- Two of these hold a 21 kg battery pack in an open-sided bay on a field robot. 80 a year.
- Datum: the bay's back wall, at the height of the pack's top. The pack touches the wall and is 105 mm deep and 180 mm high. Its long edges are rounded to a 5 mm radius.
- One M6 thread in the wall for each, 30 mm above the pack.
- Free room: 105 mm above the pack, and 118 mm from the wall to the frame round the bay's opening.
- The pack stands on rubber, so its height varies by a millimetre or two.
- Jolts of 2 g push the pack outward, 206 N on each holder.
- The pack is changed on the farm, from the open side, with one hand tool.

One piece has to press the pack down and keep it from sliding out, on a single screw. A strip folded to a Z does both: a 46 mm tab up the wall, a web over the pack, and a 60 mm lip down its front. The lip stands 0.5 mm off the pack, so it drops on without force.

The screw hole is a slot with 4 mm of travel. The fitter presses the strap onto the pack and then tightens, so the rubber's height doesn't matter.

At worst the pack pushes at the lip's end, 90 mm below the screw: 206 × 0.09 = 18.5 N m. Across the slot a 60 × 4 mm strip has 142 mm³ left, so it sees 130 MPa. Unwelded 5052-H32 yields at about 190 MPa. It is laser-cut, folded twice, tumbled and left bare.

The model, in FreeCAD:

```python
"""Battery strap."""

import FreeCAD as App
import Part
from FreeCAD import Vector

CLEAR = {3: 3.4, 4: 4.5, 5: 5.5, 6: 6.6, 8: 9, 10: 11, 12: 13.5}  # clearance holes
BEND_R = {1.2: 1.5, 2: 2, 2.5: 3, 3: 4, 4: 5, 5: 6.5}  # inside radius for each sheet
BATTERY = (720, 105, 180)
STRAP_W, STRAP_T, STRAP_TAB, STRAP_LIP, STRAP_TRAVEL = 60, 4, 46, 60, 4
PACK_PLAY = 0.5


def edges_at(shape, places):
    """The edges across the strap that run through the given (y, z) places."""
    points = [Vector(0, y, z) for y, z in places]
    return [e for e in shape.Edges if any(e.CenterOfMass.distanceToPoint(p) < 0.01 for p in points)]


def make_battery_strap():
    reach = BATTERY[1] + PACK_PLAY
    path = [(0, STRAP_TAB), (0, 0), (reach, 0), (reach, -STRAP_LIP)]
    back = [(STRAP_T, STRAP_TAB), (STRAP_T, STRAP_T), (reach + STRAP_T, STRAP_T), (reach + STRAP_T, -STRAP_LIP)]
    points = [Vector(-STRAP_W / 2, y, z) for y, z in path + back[::-1]]
    section = Part.Face(Part.makePolygon(points + points[:1]))
    strap = section.extrude(Vector(STRAP_W, 0, 0))

    radius = BEND_R[STRAP_T]
    strap = strap.makeFillet(radius, edges_at(strap, [back[1], path[2]]))
    strap = strap.makeFillet(radius + STRAP_T, edges_at(strap, [path[1], back[2]]))

    # it is pressed down on the pack, then screwed tight
    r = CLEAR[6] / 2
    low = STRAP_TAB - 16 - STRAP_TRAVEL / 2
    high = STRAP_TAB - 16 + STRAP_TRAVEL / 2
    slot = Part.Wire([
        Part.LineSegment(Vector(r, 0, low), Vector(r, 0, high)).toShape(),
        Part.Arc(Vector(r, 0, high), Vector(0, 0, high + r), Vector(-r, 0, high)).toShape(),
        Part.LineSegment(Vector(-r, 0, high), Vector(-r, 0, low)).toShape(),
        Part.Arc(Vector(-r, 0, low), Vector(0, 0, low - r), Vector(r, 0, low)).toShape(),
    ])
    return strap.cut(Part.Face(slot).extrude(Vector(0, STRAP_T, 0)))


result = make_battery_strap()
Part.show(result)
```
